- Turns a sack clamp's jaw: links pull at one end, and the jaw's hinge is at the other. Each jaw has two, side by side.
- Datum: hinge axis, with the jaw's upper strip hanging vertically.
- Hinge tube: 20 mm outside. The jaw's inner face is a vertical plane 10 mm behind the axis, from 4 mm above the axis to 19 mm below it, and this part must be fixed rigidly to both.
- Link pin: 12 mm in diameter, 205 mm from the hinge, 37 degrees above level, on the side away from the jaw's strip.
- Load on each: 75 N m about the hinge, plus 1 kN pushing along the part when the jaws are fully open.
- Links run 0.5 mm beside it, and other levers pass close by, so it may be no more than 5 mm thick.
- 800 a year.

The narrow space calls for a flat plate that gets its strength from depth. I laser-cut it from 4 mm S355 and weld it to the hinge tube and the jaw.

At the pin, 75 N m is 366 N across the lever. The body tapers from a 15 mm radius at the hinge to 7 mm at the far end. Bending stress then stays at about 115 to 126 MPa from the middle to the root, and the push along the lever adds about 9 MPa there. S355 carries this with a good margin.

The eye has an 11 mm radius round the 12 mm hole. The model shows the finished hole; the laser cuts it at 11.5 mm. The holes of a pair are reamed to 12 mm in line after welding, so that one pin passes both.

The foot widens to a 22 mm radius. A 20.2 mm slot, open toward the jaw, lets it straddle the tube, and its edge is cut straight 10 mm behind the axis to lie against the jaw. Only the edge below the tube meets the jaw, over about 9 mm, and is welded there; above the tube the edge stands free.

The model, in build123d:

```python
"""Jaw lever. Its foot straddles the knuckle, and is welded round it and to the jaw below it."""

import math
from build123d import *

WELD_GAP = 0.2  # play of a part in a welded seat
KNUCKLE_D = 20
LEVER_L, LEVER_ANGLE, LEVER_FOOT, LEVER_ROOT, LEVER_NECK = 205, 37, 22, 15, 7
LINK_R = 11
LINK_PIN_D = 12
LINK_T = 4


def sin(degrees):
    return math.sin(math.radians(degrees))


def cos(degrees):
    return math.cos(math.radians(degrees))


def tapered_bar(root, tip, reach):
    """Outline round a circle of radius root at the origin and one of radius tip at x = reach."""
    lean = math.degrees(math.asin((root - tip) / reach))
    with BuildSketch() as outline:
        Circle(root)
        with Locations((reach, 0)):
            Circle(tip)
        Polygon((root * sin(lean), -root * cos(lean)), (reach + tip * sin(lean), -tip * cos(lean)), (reach + tip * sin(lean), tip * cos(lean)), (root * sin(lean), root * cos(lean)), align=None)
    return outline.sketch


seat = KNUCKLE_D + WELD_GAP
with BuildPart() as lever:
    with BuildSketch():
        add(tapered_bar(LEVER_ROOT, LEVER_NECK, LEVER_L), rotation=LEVER_ANGLE)
        Circle(LEVER_FOOT)
        with PolarLocations(LEVER_L, 1, LEVER_ANGLE):
            Circle(LINK_R)
            Circle(LINK_PIN_D / 2, mode=Mode.SUBTRACT)
        Circle(seat / 2, mode=Mode.SUBTRACT)
        Rectangle(LEVER_FOOT, seat, align=(Align.MAX, Align.CENTER), mode=Mode.SUBTRACT)
        split(bisect_by=Plane.YZ.offset(-KNUCKLE_D / 2))
    extrude(amount=LINK_T / 2, both=True)

result = lever.part
```
